Please design the catch on the door's edge that a latch lever pulls on. A dry cabinet has two, so 2,000 a year.

x runs outward from the door's side, y backward from its front face, z from the latch's middle.

- Door: ABS, 14 mm thick, front edge rounded 2 mm, side seat 36 mm high. Two M3 threads at y 6.5, z ±8.
- Two steel pins, 3 × 12 mm, sit in the catch on one upright line at x 9, y 16.5. The lever's hooks take them at z 14.5 to 16, above and below. The hooks sweep a 10.5 mm radius about x 11, y 22.
- Latch bracket: cheeks at z ±12.6 to ±14.1, joined by a 3 mm cross pin at x 3.8, y 18.5. A 7 mm spring hooks on its middle.

Gasket and a 20 N pull on the handle press the door forward with 27 N at each latch. It is wiped with water and detergent.

A block on the door's side, a lip over its front and an arm for the pins can share one section. I extrude it in aluminium, saw it 35 mm long and mill the arm into a fork.

The door pushes forward against the lip, so the load does not hang on the screws' grip. The lip is 1.5 mm thick and reaches 4 mm over the door: 27 × 4 / (35 × 1.5² / 6) = 8 MPa.

The block ends at y 10.5, 1 mm short of the hooks' sweep. The fork's prongs run from z 5.5 to 11 on each side. The spring has 2 mm to spare between them, and the bracket's cheeks stand 1.6 mm outside. The prongs start at x 6, which clears the cross pin by 0.7 mm.

Each pin is pressed 5.5 mm into its prong and stands out 6.5 mm, 1.5 mm past the hook. The pin holes are drawn at 3 mm, but reamed in line to 2.98 mm, so that the pins hold by their press fit. Two countersunk screws hold the block. The alloy bears wet wiping without a coating.

CAD program (FreeCAD, mm):

```python
"""Keeper."""

import FreeCAD as App
import Part
from FreeCAD import Vector

M3_CLEAR = 3.4
SCREW_PITCH = 16
DOOR_SCREW_Y = 6.5
KEEPER_H, KEEPER_W, KEEPER_L, KEEPER_LIP = 35, 12, 10.5, 1.5
ARM_H = 22
FORK_H = 11
M3_SINK = 6.8
PIN_D = 3
CATCH = (9, 16.5)


def keeper_bar():
    """The keeper's extruded section: a block with a lip over the door's face and an arm for the pins."""
    x, y = CATCH
    eye = KEEPER_W - x
    points = [(-4, 0), (-4, -KEEPER_LIP), (KEEPER_W, -KEEPER_LIP), (KEEPER_W, y + eye), (x - eye, y + eye), (x - eye, KEEPER_L),
              (0, KEEPER_L), (0, 0), (-4, 0)]
    profile = Part.makePolygon([Vector(px, py, -KEEPER_H / 2) for px, py in points])
    bar = Part.Face(profile).extrude(Vector(0, 0, KEEPER_H))
    # the upright edges are the ones centred on z = 0
    corners = [e for e in bar.Edges
               if abs(e.CenterOfMass.z) < 1e-6 and (e.CenterOfMass.y > y or e.CenterOfMass.x > x)]
    return bar.makeFillet(2, corners)


cuts = []

# room for the lever's spring and hooks
for z, height in ((0, FORK_H), (-KEEPER_H / 2, KEEPER_H - ARM_H), (KEEPER_H / 2, KEEPER_H - ARM_H)):
    cuts.append(Part.makeBox(2 * KEEPER_W, KEEPER_L, height, Vector(-KEEPER_W, KEEPER_L, z - height / 2)))

cuts.append(Part.makeCylinder(PIN_D / 2, KEEPER_H, Vector(CATCH[0], CATCH[1], -KEEPER_H / 2)))

for z in (-SCREW_PITCH / 2, SCREW_PITCH / 2):
    top = Vector(KEEPER_W, DOOR_SCREW_Y, z)
    cuts.append(Part.makeCylinder(M3_CLEAR / 2, 2 * KEEPER_W, top, Vector(-1, 0, 0)))
    cuts.append(Part.makeCone(M3_SINK / 2, M3_CLEAR / 2, (M3_SINK - M3_CLEAR) / 2, top, Vector(-1, 0, 0)))

keeper = keeper_bar()
for tool in cuts:
    keeper = keeper.cut(tool)

result = keeper.removeSplitter()
Part.show(result)
```
